- Corner post of the frame over an instrument's deck; it carries rails, covers, electrics and gas gear.
- Needed: 120 a year, four to a machine. One kind should fit every corner.
- Datum: the deck's top face, on the post's axis. The deck has a hole for an M5 screw there, countersunk from below.
- The roof panel's underside is at 537.
- Rails 20 square meet the post. Those that run front to back have their axes at 290 and 527, those that run across at 215 and 527.
- Each rail ends in an M5 button-head screw, its head 9.5 across with a 3 mm hexagon. It must be tightened with the rail in place.
- Cover panels must be fixed to the outer faces at many heights.
- Load: up to 100 N downward. Dry indoor air.

Covers need fixing at many heights, so I use 20 mm slotted profile in 6063-T6: a nut goes anywhere along the slot. It is a stock section, so 120 a year need only a saw and a drilling jig.

The post is 537 long, from deck to roof. Its 4.2 core is already the tapping size for M5, so the foot is simply threaded 12.5 deep for the deck's screw.

The head of each rail's end screw slides down the slot and is drawn against its lips. A 4 mm hole right through the post lets a 3 mm key reach that screw: at 290 and 527 one way, at 215 and 527 the other. Every post has all four holes, so any post fits any corner.

About 180 mm² of metal, a little less at the holes, carries 100 N at under 1 MPa. The slots set the size, not the load.

The model, in OpenSCAD:

```openscad
// Upper post.

$fn = 96;

HEIGHT = 901;
T = 2;  // thickness of the cover panels
SMALL = 20;

MOUTH = 6.2;
LIP = 1.8;
ROOM = 11;
STRAIGHT = 3.4;
FLOOR = 6.1;
CORE = 4.2;
CORNER = 1.5;
SCREW = 5;
KEY = 4;

END_THREAD = 2.5;  // diameters
STAND_Z1 = 354;
DECK_T = 6;
DECK_Z = STAND_Z1 + DECK_T;
ROOF_Z = HEIGHT - 2 * T;
TOP_Z = ROOF_Z - SMALL / 2;
MID_Z = 575;
MANIFOLD_Z = 675;
BAR_SCREW_Z = -25;
eps = 0.01;

module slot() {
    face = SMALL / 2;
    half = [
        [face + 1, MOUTH / 2],
        [face - LIP, MOUTH / 2],
        [face - LIP, ROOM / 2],
        [face - STRAIGHT, ROOM / 2],
        [face - FLOOR, ROOM / 2 - FLOOR + STRAIGHT]
    ];
    polygon(concat(half, [for (i = [len(half) - 1 : -1 : 0]) [half[i][0], -half[i][1]]]));
}

module profile_section() {
    difference() {
        offset(r = CORNER) square(SMALL - 2 * CORNER, center = true);
        for (a = [0 : 90 : 270]) rotate(a) slot();
        circle(d = CORE);
    }
}

difference() {
    linear_extrude(ROOF_Z - DECK_Z) profile_section();

    translate([0, 0, -eps]) cylinder(d = SCREW, h = END_THREAD * SCREW + eps);

    for (z = [MANIFOLD_Z + BAR_SCREW_Z, TOP_Z])
        translate([0, 0, z - DECK_Z]) rotate([0, 90, 0])
            cylinder(d = KEY, h = SMALL, center = true);

    for (z = [MID_Z, TOP_Z])
        translate([0, 0, z - DECK_Z]) rotate([90, 0, 0])
            cylinder(d = KEY, h = SMALL, center = true);
}
```
